- The free-side pivot of a tilting camera on a robot's mast. The camera weighs about 0.5 kg and a motor on its other side turns it through 180 degrees.
- Measured outward along the tilt axis: a 12 x 21 x 5 ball bearing in the camera's case lies from 0 to 5 mm, there is a 1 mm gap, and a 12 H7 bore in the fixed fork arm runs from 6 to 10 mm.
- The pivot stays still with the arm and carries the bearing's inner ring.
- The camera's wires, in a rubber sleeve 8 mm across, pass through along the axis.
- Outdoors, over kerbs and stairs; 50 a year.

The wires decide the shape: the pivot has to be a tube. An 8 mm bore takes the rubber sleeve and leaves a 2 mm wall under the 12 mm seats, plenty for half of a 0.5 kg camera.

The two seats need different fits. The bearing's ring gets k5, 12.001 to 12.009 mm, drawn as 12.01: a light press, which can take up the play of a tight bearing. At this slow tilt that does no harm. The fork arm gets 12.04 mm, because only 4 mm of length holds the pivot there. The step between them falls in the 1 mm gap. The whole piece is 10 mm long and ends flush with the arm's bore.

I turn it from stainless 303, which cuts cleanly and doesn't rust under the ring. Both seats and the bore are made in one chucking, so they run true. Both ends of the bore are chamfered to spare the sleeve.

CAD program (FreeCAD, mm):

```python
"""Trunnion."""

import FreeCAD as App
import Part
from FreeCAD import Vector

TIGHT = 0.01  # drawn interference of the bearing seat, which is turned to k5 (+0.001 to +0.009)


def turned(profile):
    """Revolves a profile of (diameter, z) about Z."""
    points = [Vector(d / 2, 0, z) for d, z in profile]
    face = Part.Face(Part.makePolygon(points + points[:1]))
    return face.revolve(Vector(0, 0, 0), Vector(0, 0, 1), 360)


trunnion = turned([(9, 0), (11.4, 0), (12 + TIGHT, 0.3), (12 + TIGHT, 5.4), (12.04, 5.8), (12.04, 9.7), (11.4, 10), (9, 10), (8, 9.5), (8, 0.5)])

result = trunnion
Part.show(result)
```
